This part sits behind the clear dome of a robot's eye, holds the pupil and keeps the dome in place. Work from the eye's axis and from the rear face of the spectacle frame's two ears. The dome's flange, 40 mm across, has its back 9.8 mm forward of that face, at the end of a pocket 40.2 mm wide that opens slightly to the rear. The ears carry 2.2 mm screws 25.8 mm above and below the axis, which must hold this part too. The pupil is a bought lens with an M12 x 0.5 thread 9 mm long and a 14 mm shoulder; the shoulder should sit about 5 mm forward of the ears' face, and the thread may stick out behind. Visitors see the inside, so it must look black and plain. One robot takes one, and we build 10,000 a year.

Two jobs meet here: pressing the dome all round, and putting the pupil at the right depth. I do both with one round profile in black ABS, moulded with walls of 1.4 mm, and a little more round the thread.

The outer sleeve runs forward from the ears and ends in a ring 1.3 mm wide on the dome's flange. It is 39.8 mm across at the front, so it slides into the pocket freely. From the sleeve's front edge a cone slopes back to the pupil's seat, 5 mm forward of the ears' face. From outside one sees only this black slope and the lens.

Behind the seat a hub gives 5 mm of thread, ten turns at 0.5 mm pitch, which is plenty for a 4 g lens. So fine a thread is tapped after moulding, since a moulded one would need an unscrewing core. The thread's inner diameter is 11.46 mm, and in a hole of only 11.0 to 11.2 mm the tap jams. So the profile's hole is 11.5 mm wide at the seat and 11.6 mm at the rear. The core pin must be about 0.06 mm larger, as ABS shrinks by some 0.5%.

Two ears, 1.5 mm thick, lie on the frame's ears, and the same two screws clamp everything. A plain front ring doesn't surely press the dome: the sleeve is 9.8 mm long and so is the room behind the flange, so a sleeve moulded 0.1 mm short leaves the dome 0.1 mm loose. So the ring has six pointed pips, 0.2 mm high, which flatten against the flange as the screws pull the ears down. On that short sleeve they still reach 0.1 mm too far, and so press the dome.

The part in FreeCAD (millimetres):

```python
"""Large cup, drawn at its place in the head: the eye's axis runs along y at x = -32, z = -0.7,
the rear face of the frame's ears lies at y = -26, and forward is -y. The 12 mm bore stands for the tapped thread."""

import math
import FreeCAD as App
import Part
from FreeCAD import Vector

REAR = Vector(0, 1, 0)
SMALL_CLEAR = 2.5
EYES = ((-32.0, 43.0, 40.0, 4.5), (32.6, 33.6, 30.0, 3.5))
EYE_Z = -0.7
RIM_Y = -38.5
DOME_Y, DOME_T = RIM_Y + 1.2, 1.5
EYE_BACK, EAR_OUT, CUP_T, PUPIL_Y = -26.0, 4.3, 1.4, -31.0
LENS_THREAD = (12.0, 0.5)  # S-mount, M12 x 0.5; tapped in a hole that is moulded 11.5 to 11.6 wide
PIPS, PIP_H, PIP_IN = 6, 0.2, 0.9  # pips that flatten against the dome's flange: how many, their height, and how far inside its edge, clear of the flat at its gate


def slope(degrees):
    return math.tan(math.radians(degrees))


def peg(at, way, d, length, draft):
    """A boss or core pin, d across at its start, that widens along way."""
    return Part.makeCone(d / 2, d / 2 + length * slope(draft), length, at, way)


def bore(at, way, d, length):
    return Part.makeCylinder(d / 2, length, at, way)


def ear_spots(eye):
    return [(eye[0], EYE_Z + s * (eye[1] / 2 + EAR_OUT)) for s in (-1, 1)]


def ears(eye, y, thickness, inner_r):
    """The two lugs of an eye, from y rearward."""
    (x, low), (_, high) = ear_spots(eye)
    w = 7 / 2
    a, b = Vector(x - w, y, low), Vector(x + w, y, low)
    c, d = Vector(x + w, y, high), Vector(x - w, y, high)
    slot = Part.Wire([
        Part.Arc(a, Vector(x, y, low - w), b).toShape(),
        Part.LineSegment(b, c).toShape(),
        Part.Arc(c, Vector(x, y, high + w), d).toShape(),
        Part.LineSegment(d, a).toShape(),
    ])
    lugs = Part.Face(slot).extrude(REAR * thickness)
    holes = [bore(Vector(px, y - 1, pz), REAR, SMALL_CLEAR, thickness + 2) for px, pz in ear_spots(eye)]
    return lugs.cut([bore(Vector(x, y - 1, EYE_Z), REAR, 2 * inner_r, thickness + 2)] + holes)


def cup_moulding(eye):
    """A black funnel that presses a dome into its rim and holds the pupil."""
    x, r, front = eye[0], eye[2] / 2, DOME_Y + DOME_T
    outline = [(r - 0.1, front), (r + 0.1, EYE_BACK), (r - CUP_T + 0.1, EYE_BACK), (r - CUP_T - 0.1, front + 1.7), (7.8, PUPIL_Y + CUP_T + 0.1), (7.7, EYE_BACK), (5.8, EYE_BACK), (5.75, PUPIL_Y), (7.4, PUPIL_Y), (r - CUP_T, front)]
    profile = Part.makePolygon([Vector(x + a, y, EYE_Z) for a, y in outline + outline[:1]])
    funnel = Part.Face(profile).revolve(Vector(x, 0, EYE_Z), REAR, 360)
    pips = [Vector(x, front - PIP_H, EYE_Z) + App.Rotation(REAR, 30 + 360 * k / PIPS).multVec(Vector(r - PIP_IN, 0, 0)) for k in range(PIPS)]
    pegs = [peg(p, REAR, 0.1, PIP_H + 0.1, 45) for p in pips]
    lugs = ears(eye, EYE_BACK, DOME_T, r - CUP_T + 0.1)
    return funnel.multiFuse(pegs + lugs.Solids).removeSplitter()


eye = EYES[0]

result = cup_moulding(eye).cut(bore(Vector(eye[0], PUPIL_Y, EYE_Z), REAR, LENS_THREAD[0], EYE_BACK - PUPIL_Y))
Part.show(result)
```
